Eight slender supports carry the tube racks of a digestion station up through its deck. Below they stand on a frame that lifts and shakes; above they hold the shelves on which the racks sit.

- Distance from the frame's top face to the shelf's underside: 112.5 mm. Both plates have 4.5 mm holes, countersunk on their far sides.
- Each support passes a 16.5 mm opening in the deck. Shaking and the deck's growth can put it 4.2 mm off centre, and it may not touch.
- The eight carry about 5 kg, shaken sideways at 3.5 m/s².
- A loose washer must slide freely along it over the 88 mm lift.
- Surroundings: hot acid fumes and drips, above the deck and in its opening.
- 3,200 a year.

The opening allows a radius of 8.25 - 4.2 = 4.05 mm, so 8 mm bright bar is the thickest stock size that fits. It is also stiff enough. Each post takes 5 × 3.5 / 8 = 2.2 N sideways; as a cantilever of 112.5 mm it bends 0.03 mm at about 5 MPa.

Bar of 304 is cut, faced to 112.5 mm and tapped M4, 10 mm deep, at both ends. Faced ends matter more than the diameter, since all eight posts must hold the shelves level. Countersunk screws from below and above clamp the faces flat, so nothing protrudes under the frame or on the shelf.

A 0.3 mm chamfer at each end lets the washer on without a burr. A thin white PTFE coat protects the steel from hydrochloric fumes and lets the washer slide.

The model, in build123d:

```python
"""Post."""

from functools import cache
from build123d import *

UP = (0, 0, 1)
DOWN = (0, 0, -1)
RIGHT = (1, 0, 0)
BACK = (0, 1, 0)
PITCH = {3: 0.5, 4: 0.7, 5: 0.8, 6: 1.0, 8: 1.25}
SLIDER_H = 13
POST_D = 8
SHELF_T = 4.5
SHELF_Z = 204
LIFT_Z = 60
LIFT_T = 8
SHAKER_T = 6
LIFT_TOP = LIFT_Z + LIFT_T
SHAKER_Z = LIFT_TOP + SLIDER_H
POST_L = SHELF_Z - SHELF_T - SHAKER_Z - SHAKER_T
STANDING, HANGING = (Align.CENTER, Align.CENTER, Align.MIN), (Align.CENTER, Align.CENTER, Align.MAX)
CUT = Mode.SUBTRACT


def facing(point, way, across=None):
    """A place at point whose z runs along way."""
    return Plane(point, x_dir=across or (BACK if abs(Vector(way).X) > 0.9 else RIGHT), z_dir=way).location


def holes(points, way, d, depth, lead_in=0):
    """Holes from points on a face that looks along way."""
    with Locations(*[facing(p, way) for p in points]):
        Cylinder(d / 2, depth, align=HANGING, mode=CUT)
        if lead_in:
            Cone(d / 2, d / 2 + lead_in, lead_in, align=HANGING, mode=CUT)


def blind_threads(points, way, size, depth):
    holes(points, way, size, depth)
    holes(points, way, size - PITCH[size], depth + 2 * PITCH[size])


def pillar(d, length, size, deep):
    """Round bar, tapped at both ends."""
    with BuildPart() as bar:
        Cylinder(d / 2, length, align=STANDING)
        chamfer(bar.edges().filter_by(GeomType.CIRCLE), 0.3)
        blind_threads([(0, 0, 0)], DOWN, size, deep)
        blind_threads([(0, 0, length)], UP, size, deep)
    return bar.part


@cache
def make_post():
    return pillar(POST_D, POST_L, 4, 10)


result = make_post()
```
